- Takes a servo's torque to a toothed belt: 2.4 N·m rated, 6.26 peak, reversing constantly, at 3000 rpm.
- The belt, 5M and 20 wide, turns a 30-tooth pulley at 0.8 times the motor's speed. That pulley has side rings.
- Shaft: 19 diameter, 40 long from the motor's face, with a 6 x 6 x 25 key centred 25.5 from that face. The motor's pilot stands 3 proud.
- Belt's centre line: 33 from the motor's face.
- A mounting plate with a 46 hole is slipped over the fitted pulley afterwards.
- The endless belt is pushed on from the shaft's free end; a cover then closes the space 60 from the motor's face.
- 300 a year.

The ratio asks for 30 x 0.8 = 24 teeth. I turn the pulley from stock 24-tooth bar in 6061, so no teeth are cut. The peak belt force is 6.26 N·m / 19.1 mm = 328 N.

It has no flanges, since the belt must slide on from the end and the other pulley already guides it. The toothed part is 24 mm long, 2 mm more than the belt on each side. The tips, at 37 mm, pass the 46 mm hole.

With a key alone, constant reversing would hammer the keyway. So a clamp hub takes the torque and the key backs it up. The hub lies toward the motor and is 32.5 mm in diameter, just under the tooth roots, so it comes from the same bar. A 2 mm slit and a cross slit free half of it, and an M3 screw 12.5 mm off the axis draws it onto the shaft before the plate goes on.

CAD program (build123d, mm):

```python
"""Motor pulley. Without flanges, so that the short belt slides onto it.

z = 0 is the belt's centre line, 33 from the motor's face, and +z points toward the motor.
"""

import math
from build123d import *

def both(size, about=0):
    return (about - size, about + size)


def rect(u0, u1, v0, v1, radius=0):
    return [(u0, v0, radius), (u1, v0, radius), (u1, v1, radius), (u0, v1, radius)]


CLEAR = {3: 3.4, 4: 4.5, 5: 5.5, 6: 6.6, 8: 9}
EDGE = 0.3
BELT_PITCH = 5
PITCH_LINE = 0.57
MOTOR_TEETH = 24
GROOVE_DEPTH, GROOVE_R, GROOVE_FLAT, GROOVE_FLARE, TIP_R = 2.16, 1.5, 0.1, 6, 0.48  # the round 5M groove of stock pulley bar
FLANGE_T = 1
STAKE_T = 0.5
PULLEY_FACE = 21
HUB_L, HUB_SLIT, CROSS_SLIT, HUB_SEAT = 13.5, 2, (1, 2.2), 5  # slit clamp hubs take the reversing torque; the keys back them up
MOTOR_HUB = (32.5, 3, 12.5, 6)
PULLEY_L = PULLEY_FACE + 2 * (FLANGE_T + STAKE_T)
HUB_END = PULLEY_L / 2 + HUB_L
HUB_SCREW_Z = (PULLEY_L / 2 + CROSS_SLIT[1] + HUB_END) / 2


def tip_d(teeth):
    return teeth * BELT_PITCH / math.pi - 2 * PITCH_LINE


MOTOR_KEY = (6, 25, 3.5, 2.8)
MOTOR_SHAFT_D = 19
FROM_FOOT = (Align.CENTER, Align.CENTER, Align.MIN)


def direction(way):
    return [(1 if way[0] == "+" else -1) * (way[1] == name) for name in "XYZ"]


def point_on(way, level, point):
    k = "XYZ".index(way[1])
    return [*point[:k], level, *point[k:]]


def on(way, level, points):
    """Places on the face that looks along way at that level, with z out of the face."""
    return [Plane(point_on(way, level, p), x_dir=direction("+Y" if way[1] == "X" else "+X"), z_dir=direction(way)).location for p in points]


class Outline(BaseSketchObject):
    """A polygon of corners (u, v) or (u, v, radius)."""

    def __init__(self, corners, mode=Mode.ADD):
        face = Face(Wire.make_polygon([corner[:2] for corner in corners]))
        for u, v, radius in (corner for corner in corners if any(corner[2:])):
            face = face.fillet_2d(radius, [face.vertices().sort_by_distance((u, v, 0))[0]])
        super().__init__(face if face.normal_at().Z > 0 else -face, mode=mode)


class Bore(BasePartObject):
    """A round hole into a face, with a lead-in if given."""

    def __init__(self, d, depth, lead_in=0):
        tool = Solid.make_cylinder(d / 2, depth, Plane.XY.offset(-depth))
        if lead_in:
            tool += Solid.make_cone(d / 2, d / 2 + lead_in, lead_in, Plane.XY.offset(-lead_in))
        super().__init__(tool, mode=Mode.SUBTRACT)


def pulley_section(teeth, turn=0):
    """The corners of 5M pulley bar; one groove lies at that angle from +x."""
    tip, flare, half_pitch = tip_d(teeth) / 2, math.radians(GROOVE_FLARE), math.pi / teeth
    root, root_half = tip - GROOVE_DEPTH, GROOVE_FLAT / 2 + GROOVE_R * math.tan(math.pi / 4 - flare / 2)
    flank = (tip - root * math.cos(half_pitch) - root_half * math.sin(half_pitch)) / math.cos(half_pitch - flare)
    side = [(root, root_half, GROOVE_R), (root + flank * math.cos(flare), root_half + flank * math.sin(flare), TIP_R)]
    groove = [(u, -v, radius) for u, v, radius in reversed(side)] + side
    angles = [math.radians(turn) + 2 * k * half_pitch for k in range(teeth)]
    return [(u * math.cos(a) - v * math.sin(a), u * math.sin(a) + v * math.cos(a), radius) for a in angles for u, v, radius in groove]


def pulley_bar(teeth, length, turn=0):
    corners = pulley_section(teeth, turn)
    with BuildPart() as bar:
        with BuildSketch():
            with BuildLine():
                FilletPolyline([c[:2] for c in corners], radius=[c[2] for c in corners], close=True)
            make_face()
        extrude(amount=length / 2, both=True)
    return bar.part


def keyed(wheel, bore, key):
    """The wheel with its bore, led in at both ends, and a keyway on +x."""
    width, _, _, depth = key
    start, end = wheel.bounding_box().min.Z, wheel.bounding_box().max.Z
    with BuildPart() as pulley:
        add(wheel)
        with Locations(*on("-Z", start, [(0, 0)]), *on("+Z", end, [(0, 0)])):
            Bore(bore, end - start, EDGE)
        with BuildSketch(Plane.XY.offset(start)):
            Outline(rect(0, bore / 2 + depth, *both(width / 2)))
        extrude(amount=end - start, mode=Mode.SUBTRACT)
    return pulley.part


wheel = pulley_bar(MOTOR_TEETH, PULLEY_L)
bore = MOTOR_SHAFT_D
key = MOTOR_KEY
hub = MOTOR_HUB

hub_d, size, offset, counterbore = hub
slit_start, slit_end = (PULLEY_L / 2 + z for z in CROSS_SLIT)
with BuildPart() as blank:
    add(wheel)
    Cylinder(hub_d / 2, HUB_END, align=FROM_FOOT)
with BuildPart() as pulley:
    add(keyed(blank.part, bore, key))
    with BuildSketch(Plane.YZ):
        Outline(rect(*both(hub_d / 2), slit_start, slit_end))
        Outline(rect(*both(HUB_SLIT / 2), slit_start, HUB_END))
    extrude(amount=-hub_d, mode=Mode.SUBTRACT)
    with Locations(*on("-Y", -hub_d / 2, [(-offset, HUB_SCREW_Z)])):
        Bore(counterbore, hub_d / 2 - HUB_SEAT)
        Bore(CLEAR[size], hub_d / 2)
        Bore(size, hub_d)

result = pulley.part
```
